Front and back of a band saw's stand are closed by the same panel. It ties two legs together, carries the saw's base and must leave the shelf within reach: an opening at least 380 mm wide and 120 mm high at its middle.

Heights are from the floor, the rest from the stand's middle. The panel's face lies against the legs, 185.5 mm forward. Their 6.5 mm square holes for M6 bolts are 232.5 mm to each side, at heights 460 and 339. Their bends leave 260.5 mm. The shelf's top is at 318.

The base stands at 498 on a rim of 524 x 354 mm. Its M8 screws come from below, 248 mm to each side and 157 mm forward. The end panels' top edges begin 143 mm forward.

At tipping, one panel carries 99 kg and 300 N of work: 1,270 N. Expect 3,000 a year.

One piece has to be beam, leg brace and opening. It is laser-cut from 2 mm DC01, bent once and powder-coated.

The top is folded inward by 42 mm, 0.5 mm short of the end panels. This flange passes under the base's rim and has the two 9 mm holes for its M8 screws.

The arch is 395 mm wide and rises to 447 mm, so in the middle 129 mm stays open above the shelf. Over it remains an angle of 51 x 42 x 2 mm. With the whole load spread between the bolts, 1,270 N x 465 mm / 8 = 74 N m; on about 1,350 mm³ that is 55 MPa.

At both ends the panel runs down to 321 mm, 3 mm above the shelf. Each leg therefore gets two bolts 121 mm apart, which take the bending when the saw is pushed sideways. Corners of 122 mm radius widen the beam gradually into these ends.

The part in build123d (millimetres):

```python
"""Arch panel, from the middle of its top edge: z = 0 is 498 mm over the floor, y = 0 is the face that lies against the legs, and y runs into the stand."""

from functools import cache
from math import radians, sin, tan
from build123d import *

CUT = Mode.SUBTRACT
CLEAR = {4: 4.5, 5: 5.5, 6: 6.6, 8: 9, 10: 11, 12: 13}  # clearance holes
STAND_W, STAND_D, STAND_H, STAND_T = 545, 375, 498, 2
LEG_W, LEG_R, BOLT_IN, NECK_HOLE = 75, 10, 40, 6.5
TOP_ROW = 460
ARCH_ROW = 339
PANEL_FLANGE = 42
ARCH_TOP = 447
ARCH_LOW = 321
ARCH_R = 122
BASE_BOLT_X, BASE_BOLT_Y = 248, 157


def rect(u0, u1, v0, v1, r=0):
    return [(u0, v0, r), (u1, v0, r), (u1, v1, r), (u0, v1, r)]


def centred(w, h, r=0, centre=(0, 0)):
    return rect(centre[0] - w / 2, centre[0] + w / 2, centre[1] - h / 2, centre[1] + h / 2, r)


def across(axis, a, b):
    """Sketch plane of a feature from a to b along an axis: x takes (y, z), y takes (x, z), z takes (x, y)."""
    if isinstance(axis, Plane):
        return axis.offset(a)
    return {"x": Plane.YZ.offset(a), "y": Plane.XZ.offset(-b), "z": Plane.XY.offset(a)}[axis]


def outline(plane, corners):
    """A closed sketch through corners (u, v) or (u, v, radius)."""
    points, ends = [Vector(c[0], c[1]) for c in corners], []
    with BuildSketch(plane, mode=Mode.PRIVATE) as sketch:
        with BuildLine():
            for k, (corner, p) in enumerate(zip(corners, points)):
                r = corner[2] if len(corner) > 2 else 0
                back, on = (points[k - 1] - p).normalized(), (points[(k + 1) % len(points)] - p).normalized()
                half = radians(back.get_angle(on)) / 2
                ends.append((p + back * (r / tan(half)), p + on * (r / tan(half))))
                if r:
                    ThreePointArc(ends[k][0], p + (back + on).normalized() * (r / sin(half) - r), ends[k][1])
            for k in range(len(ends)):
                if (ends[k - 1][1] - ends[k][0]).length > 1e-6:
                    Line(ends[k - 1][1], ends[k][0])
        make_face()
    return sketch.sketch


def prism(axis, corners, a, b, mode=Mode.ADD):
    plane = across(axis, a, b)
    extrude(outline(plane, corners), b - a, dir=plane.z_dir, mode=mode)


def circles(axis, places, d, a=0, b=0):
    with BuildSketch(across(axis, a, b)) as sketch:
        with Locations(*places):
            Circle(d / 2)
    return sketch.sketch


def rounds(axis, places, d, a, b, mode=Mode.ADD):
    extrude(circles(axis, places, d, a, b), b - a, mode=mode)


def drill(axis, places, d, a, b):
    rounds(axis, places, d, a, b, CUT)


def neck_holes(axis, places, a, b):
    for place in places:
        prism(axis, centred(NECK_HOLE, NECK_HOLE, 0, place), a, b, CUT)


def folded(path, t, r=None):
    """Section of a sheet that lies left of a path, bent with inside radius r (t, or the corner's own)."""
    points, near, far = [Vector(c[0], c[1]) for c in path], [], []
    ways = [(q - p).normalized() for p, q in zip(points, points[1:])]
    for k, p in enumerate(points):
        a, b = ways[max(k - 1, 0)], ways[min(k, len(ways) - 1)]
        q = p + Vector(-a.Y - b.Y, a.X + b.X) * (t / (1 + a.dot(b)))
        inside, hand = path[k][2] if len(path[k]) > 2 else r or t, a.cross(b).Z
        radii = (0, 0) if abs(hand) < 1e-9 else (inside + t, inside) if hand > 0 else (inside, inside + t)
        near.append((p.X, p.Y, radii[0]))
        far.append((q.X, q.Y, radii[1]))
    return near + far[::-1]


def panel_section(low):
    return folded([(PANEL_FLANGE, 0), (0, 0), (0, low - STAND_H)], STAND_T)


@cache
def make_arch_panel():
    half, arch = STAND_W / 2 - STAND_T - LEG_R, STAND_W / 2 - LEG_W
    with BuildPart() as p:
        prism("x", panel_section(ARCH_LOW), -half, half)
        prism("y", [(-arch, -STAND_H), (arch, -STAND_H), (arch, ARCH_TOP - STAND_H, ARCH_R), (-arch, ARCH_TOP - STAND_H, ARCH_R)], 0, STAND_T, CUT)
        neck_holes("y", [(i * (STAND_W / 2 - BOLT_IN), z - STAND_H) for i in (-1, 1) for z in (TOP_ROW, ARCH_ROW)], 0, STAND_T)
        drill("z", [(i * BASE_BOLT_X, STAND_D / 2 - STAND_T - BASE_BOLT_Y) for i in (-1, 1)], CLEAR[8], -STAND_T, 0)
    return p.part


result = make_arch_panel()
```
